The body between a micro servo's two covers holds its motor, sensor and gear pin. Datum: middle of its lower rim, x towards the lead, heights up, mm.

- Covers, 28 × 13.2, meet it at 0 and 13. Screws Ø1.4 pass on 24.8 × 9.8. The upper cover has sockets 0.94 × 4.04, 0.9 deep, at x = ±13.05. Lower cover tabs rise 0.8 inside, out to x = ±10.3, y = ±5.4.
- Motor, from below, x = −6.23: Ø10, face at 10, with a Ø3.6 boss 0.9 high and a Ø1.04 hole 3.6 towards −x.
- Sensor, from below, x = 6.8: Ø9.5, top at 9.4, 4.2 high, tab 5.2 wide towards +x, shaft Ø1.5.
- Fixed pin Ø1.2, x = −0.06, foot at 8.7.
- Wheels Ø11: on the pin from 11.2; on the sensor shaft from 12.3, pushed down with 50 N.
- Circuit board top at −3, edges y = ±5.
- Lead neck, 5 wide, enters 0.2 at +x.

Broad walls: 0.9 minimum. 200,000 yearly.

Gear centres depend on three shafts, so I seat all three in one deck. It is moulded in ABS, cored from both ends.

Above the deck, wells of 5.68 radius clear the wheels by 0.19 and leave 0.9 of wall. Below it, the motor's boss centres in a 3.61 hole and a 1.0 peg enters its face, so it fits one way round. The glued pockets are 0.12 loose, because the boss and the shaft bore do the centring.

The pin is pressed 0.012 tight, with its foot in the partition between the pockets. Coring thins that partition below and beside it. A boss 3.8 across guides the sensor's shaft in a 1.53 bore and takes the 50 N, so the push stays off the sensor.

Two keys fit the upper cover with 0.02 of play a side. Two ribs reach 3 past the lower rim as seats for the board. The outside widens downwards with its draft, to 28.2 × 13.4.

CAD program (build123d, mm):

```python
"""Middle case. Origin: middle of the lower rim."""

from collections import namedtuple
from math import radians, tan
from build123d import *

CASE_L, CASE_W, CORNER_R = 28, 13.2, 0.8
LOWER_SEAM, UPPER_SEAM = 6.3, 19.3
WALL = 1.1
DRAFT = 0.5
LEAD_IN, INSIDE_R = 0.3, 0.35
EDGE_R = 0.2
OUTPUT_X = 6.8
CENTRES = 6.86
PIN_X = OUTPUT_X - CENTRES
SCREW_DX, SCREW_DY = 24.8, 9.8
POST = 3.6
SCREW_HOLE_D = 1.55
LEDGE_X = 2.5
LEDGE_Y = 4.2
DECK_Z, DECK_T, POT_DECK_T, POCKET_DEPTH = 17.3, 1.0, 1.6, 4.0
KEY_X = 12.6
KEY_T = 0.9
KEY_W = 4.0
KEY_H = 0.8
WELL_R, RIB_T, RIB_PLAY = 5.68, 1.1, 0.15
SEAM_CHAMFER = 0.05
CORING_D, CORING_Y, CORING_W, CORING_DEPTH = 2.8, 3.9, 1.2, 1.9
SHAFT_BOSS_D = 3.8
SEAT_PLAY, PILOT_PLAY = 0.12, 0.01  # of the glued pockets; of the hole that centres the motor's boss
DECK_UNDER, POT_Z = DECK_Z - DECK_T, DECK_Z - POT_DECK_T
Stage = namedtuple("Stage", "module pinion wheel pressure_angle shift pinion_addendum pinion_dedendum wheel_addendum face")
STAGES = [Stage(0.196, 8, 55, 20, 0.55, 0.85, 1.35, 1.05, 0.9),
          Stage(0.245, 12, 44, 20, 0.45, 1.0, 1.2, 0.85, 1.0),
          Stage(0.343, 9, 31, 20, 0.4, 0.95, 1.18, 0.9, 2.1),
          Stage(0.392, 9, 26, 25, 0.3, 0.9, 1.3, 1.1, 4.6)]
RUN_PLAY = 0.03  # the bores are formed on ground core pins, and gauged to 0.01 either way
WHEEL_GAP, END_PLAY = 0.2, 0.07  # between wheels; at each of a shaft's three thrust faces
THRUST_D = 2.4
PIN_D = 1.2
PIN_SEAT = 2.3
PIN_PRESS = 0.012
*GEAR_Z, GEAR_TOP = [DECK_Z + WHEEL_GAP + sum(stage.face + WHEEL_GAP for stage in STAGES[:k]) for k in range(5)]  # undersides of the four wheels, and of what hangs from the roof
MOTOR_X = PIN_X - STAGES[0].module * (STAGES[0].pinion + STAGES[0].wheel) / 2
MOTOR_D = 10
MOTOR_L = 13
MOTOR_BOSS_D = 3.6
PEG_X = -3.6
PEG_D = 1.0
PEG_H = 0.6
POT_D = 9.5
POT_TAB_W = 5.2
POT_SHAFT_D = 1.5
BOARD_TOP = DECK_UNDER - MOTOR_L
LEAD_Z = 5.2
NECK_SQUEEZE = 0.2
NECK = (5.0, 2.8)
ON_FLOOR = (Align.CENTER, Align.CENTER, Align.MIN)
HANGING = (Align.CENTER, Align.CENTER, Align.MAX)


def lean(height):
    """How far a drafted wall moves over that height."""
    return height * tan(radians(DRAFT))


def drafted(outline, start, end, angle=DRAFT, radius=0):
    """The outline, drawn from one height to the other and narrowing on the way; radius rounds the far end."""
    base = Plane((0, 0, start), z_dir=(0, 0, end - start))
    with BuildPart() as prism:
        extrude(Pos(Z=start) * outline, amount=abs(end - start), dir=base.z_dir)
        draft(prism.faces() - prism.faces().filter_by(Axis.Z), base, angle)
        if radius:
            fillet(prism.edges().group_by(Axis(base.origin, base.z_dir))[-1], radius)
    return prism.part


def socket(diameter, depth, lead_in=LEAD_IN):
    """A blind hole along -z with a chamfered mouth."""
    with BuildPart(mode=Mode.PRIVATE) as hole:
        Cylinder(diameter / 2, depth, align=HANGING)
        Cone(diameter / 2, diameter / 2 + lead_in, lead_in, align=HANGING)
    return hole.part


def case_outline(grow=0):
    with BuildSketch() as outline:
        RectangleRounded(CASE_L + 2 * grow, CASE_W + 2 * grow, CORNER_R + grow)
    return outline.sketch


def room_outline(post=POST, inset=0):
    """The inside of the case at a seam, with a screw post in each corner"""
    with BuildSketch() as room:
        Rectangle(CASE_L - 2 * (WALL + inset), CASE_W - 2 * (WALL + inset))
        with GridLocations(CASE_L, CASE_W, 2, 2):
            RectangleRounded(2 * (post + inset), 2 * (post + inset), post + inset - (CASE_L - SCREW_DX) / 2, mode=Mode.SUBTRACT)
        fillet(room.edges().filter_by(GeomType.LINE).sort_by(SortBy.LENGTH)[-4:].vertices(), INSIDE_R)
    return room.sketch


def screw_places():
    return GridLocations(SCREW_DX, SCREW_DY, 2, 2)


def end_keys(play=0):
    """Where the middle case's two keys stand in the top cover"""
    with BuildSketch() as keys:
        with GridLocations(2 * KEY_X + KEY_T, 0, 2, 1):
            Rectangle(KEY_T + 2 * play, KEY_W + 2 * play)
    return keys.sketch


def wall_rib(x, width, start, end=CASE_W / 2 - WALL / 2):
    """The outline of a rib on the +y wall, from y = start into the wall or to y = end"""
    with BuildSketch() as rib:
        with Locations((x, start)):
            Rectangle(width, end - start, align=(Align.CENTER, Align.MIN))
    return rib.sketch


def lead_notch(seam):
    """The notch that the strain relief's neck lies in, for the case part that starts at this height."""
    with BuildPart() as notch:
        with Locations((CASE_L / 2 - WALL / 2, 0, LEAD_Z - seam)):
            Box(2 * WALL, NECK[0], NECK[1] - NECK_SQUEEZE)
    return notch.part


height, deck, floor, pot_seat, board = (z - LOWER_SEAM for z in (UPPER_SEAM, DECK_UNDER, DECK_Z, POT_Z, BOARD_TOP))
under_a, under_b = (z - END_PLAY - LOWER_SEAM for z in GEAR_Z[:2])
bulkhead = deck - POCKET_DEPTH
with BuildPart() as case:
    add(drafted(case_outline(lean(height)), 0, height))
    chamfer(case.edges().group_by(Axis.Z)[-1], SEAM_CHAMFER)
    # Well for the first two wheels, and a key at each end that locates the top cover
    add(drafted(room_outline(), height, floor), mode=Mode.SUBTRACT)
    with Locations((PIN_X, 0, floor), (OUTPUT_X, 0, floor)):
        Cone(WELL_R, WELL_R + lean(height - floor), height - floor, align=ON_FLOOR, mode=Mode.SUBTRACT)
    extrude(end_keys().moved(Pos(Z=floor)), amount=height + KEY_H - floor)
    chamfer(case.edges().group_by(Axis.Z)[-1], LEAD_IN)
    # A pad carries gear A; a boss guides the potentiometer's shaft, and carries gear B and through it a push on the horn
    with Locations((PIN_X, 0, floor)):
        Cylinder(THRUST_D / 2, under_a - floor, align=ON_FLOOR)
    with BuildSketch(Plane.XY.offset(floor)):
        with Locations((OUTPUT_X, 0)):
            Circle(SHAFT_BOSS_D / 2)
        with Locations((PIN_X, 0)):
            Circle(WELL_R, mode=Mode.SUBTRACT)
    extrude(amount=under_b - floor)
    # Room for the lead, and pockets for motor and potentiometer
    add(drafted(room_outline(), 0, bulkhead), mode=Mode.SUBTRACT)
    for x, diameter, seat, way in ((MOTOR_X, MOTOR_D, deck, -1), (OUTPUT_X, POT_D, pot_seat, 1)):
        radius, end = (diameter + SEAT_PLAY) / 2 + lean(seat - bulkhead), way * (CASE_L / 2 - WALL - EDGE_R)
        with BuildSketch(mode=Mode.PRIVATE) as pocket:
            with Locations((x, 0)):
                Circle(radius)
            with Locations(((x + end) / 2, 0)):
                Rectangle(abs(end - x), POT_TAB_W + 2 * SEAT_PLAY)
        add(drafted(pocket.sketch, bulkhead, seat), mode=Mode.SUBTRACT)
        with Locations((x, 0, bulkhead)):
            Cone(radius + LEAD_IN, radius - LEAD_IN, 2 * LEAD_IN, align=ON_FLOOR, mode=Mode.SUBTRACT)
    # The partition is cored out
    partition_x = (MOTOR_X + MOTOR_D / 2 + OUTPUT_X - POT_D / 2) / 2
    with Locations((partition_x, 0, bulkhead)):
        with GridLocations(0, 2 * CORING_Y, 1, 2):
            Cone(CORING_D / 2, CORING_D / 2 - 2 * lean(POCKET_DEPTH), POCKET_DEPTH, align=ON_FLOOR, mode=Mode.SUBTRACT)
        Box(CORING_W, 2 * CORING_Y, CORING_DEPTH, align=ON_FLOOR, mode=Mode.SUBTRACT)
    # A peg clocks the motor, so that its terminals meet the board one way round only
    with BuildPart() as peg:
        with Locations((MOTOR_X + PEG_X, 0, deck)):
            Cylinder(PEG_D / 2, PEG_H, align=HANGING)
        chamfer(peg.edges().sort_by(Axis.Z)[0], EDGE_R)
    # Two ribs reach down past the rim as the board's seat
    with BuildPart() as rib:
        add(drafted(wall_rib(LEDGE_X, RIB_T + 2 * lean(bulkhead), LEDGE_Y - lean(bulkhead)), bulkhead, 0))
        add(drafted(wall_rib(LEDGE_X, RIB_T, LEDGE_Y, CASE_W / 2 - WALL - RIB_PLAY), 0, board))
        chamfer(rib.edges().group_by(Axis.Z)[0].sort_by(Axis.Y)[-1], LEAD_IN)
        mirror(about=Plane.XZ)
    # Seats of the three shafts in the deck; the motor is centred by its bearing boss
    for x, diameter, seat in ((MOTOR_X, MOTOR_BOSS_D + PILOT_PLAY, deck), (OUTPUT_X, POT_SHAFT_D + RUN_PLAY, pot_seat)):
        with Locations(Location((x, 0, seat), (180, 0, 0))):
            add(socket(diameter, under_b - seat), mode=Mode.SUBTRACT)
    with Locations((PIN_X, 0, under_a)):
        add(socket(PIN_D - PIN_PRESS, PIN_SEAT + under_a - floor, EDGE_R), mode=Mode.SUBTRACT)
    with screw_places():
        Cone(SCREW_HOLE_D / 2 + lean(height), SCREW_HOLE_D / 2, height, align=ON_FLOOR, mode=Mode.SUBTRACT)
    add(lead_notch(LOWER_SEAM), mode=Mode.SUBTRACT)

result = case.part
```
